- Closes the underside of a small tripod's hub and holds three leg pins up in their seats.
- Datum: hub axis, with z = 0 at the pin axes and up positive.
- Hub recess: 29.8 mm diameter at z = 0, 30 mm at its rim, z = -5.
- Pins: 3 mm diameter, 12 long, lying tangentially at radius 11, at 60°, 180° and 300°. The hub holds their upper halves.
- A leg tongue 6 mm wide turns on the middle of each pin, from straight down to 54° outward. It needs free space from radius 7 out to the rim.
- The hub has three bosses at radius 9, at 0°, 120° and 240°: 7 mm diameter, ending at z = -1.5, with pilot holes for 3.5 × 10 tapping screws.
- Worst load: each pin presses down with about 340 N when someone leans on the stand.
- 100,000 a year, indoors.

Three pins at 340 N each try to push this plate out of the hub, and there is little depth for it. I choose die-cast zinc, which is stronger and stiffer than a moulded plastic plate of the same 3.5 mm.

The disc is 29.4 mm across, so it drops into the recess with about 0.2 mm a side. Half-round seats carry the pins on both sides of each tongue. About 2.7 mm of seat is left at each end, so the bearing pressure is 340 / (2 × 2.7 × 3) = 21 MPa.

Three slots, 6.6 mm wide and open at the rim, let the tongues swing. Between them, 7.4 mm pockets fit over the hub's bosses and key the cap, so the seats line up with the pins. The pockets are 1.6 mm deep for bosses of 1.5, so the cap seats on its face and not on the bosses. That leaves 1.9 mm of zinc under each screw head. Slots, pockets and 3.8 mm screw holes all have draft and come straight from the die.

The model, in FreeCAD:

```python
"""Hub cap."""

from math import radians, tan

import FreeCAD as App
import Part
from FreeCAD import Vector

DRAFT = 1
PLAY = 0.2  # between mouldings that slide, nest or latch
PIVOT_R = 11
TONGUE_W = 6
TONGUE_R = 4
PIN_D = 3
PIN_L = 12
HUB_D = 34
HUB_WALL = 2
CAP_T = 3.5
CAP_SCREW_R = 9
CAP_BOSS_D = 7
CAP_BOSS_L = 1.5


def post(d, z0, z1, draft=DRAFT):
    """A drafted pin or hole, full size at z0 and narrower at z1."""
    height = abs(z1 - z0)
    small = d / 2 - height * tan(radians(draft))
    up = Vector(0, 0, 1 if z1 > z0 else -1)
    return Part.makeCone(d / 2, small, height, Vector(0, 0, z0), up)


def polar(shape, radius, start):
    moved = shape.translated(Vector(radius, 0, 0))
    return [
        moved.rotated(Vector(0, 0, 0), Vector(0, 0, 1), start + i * 120)
        for i in range(3)
    ]


def at_legs(shape, radius):
    return polar(shape, radius, 60)


def at_screws(shape):
    return polar(shape, CAP_SCREW_R, 0)


def tongue_slot(length, width):
    """A slot through the cap, full size at the bottom and narrower at the top."""
    x, y = length / 2, width / 2
    inset = CAP_T * tan(radians(DRAFT))
    # makeWedge narrows along Y, so stand it up along Z
    wedge = Part.makeWedge(
        -x, 0, -y, -y + inset, -x + inset,
        x, CAP_T, y, y - inset, x - inset,
    )
    wedge = wedge.rotated(Vector(0, 0, 0), Vector(1, 0, 0), 90)
    return wedge.translated(Vector(0, 0, -CAP_T))


tongue_slots = at_legs(
    tongue_slot(10, TONGUE_W + 3 * PLAY), PIVOT_R - TONGUE_R + 4.9
)
pin = Part.makeCylinder(
    PIN_D / 2, PIN_L + PLAY, Vector(0, -(PIN_L + PLAY) / 2, 0), Vector(0, 1, 0)
)
pin_seats = at_legs(pin, PIVOT_R)

cap = post(HUB_D - 2 * HUB_WALL - 3 * PLAY, 0, -CAP_T)
for tool in (
    tongue_slots
    + pin_seats
    + at_screws(post(CAP_BOSS_D + 2 * PLAY, 0, -CAP_BOSS_L - 0.1, 3))
    + at_screws(post(3.8, -CAP_T, 0))
):
    cap = cap.cut(tool)

result = cap.removeSplitter()
Part.show(result)
```
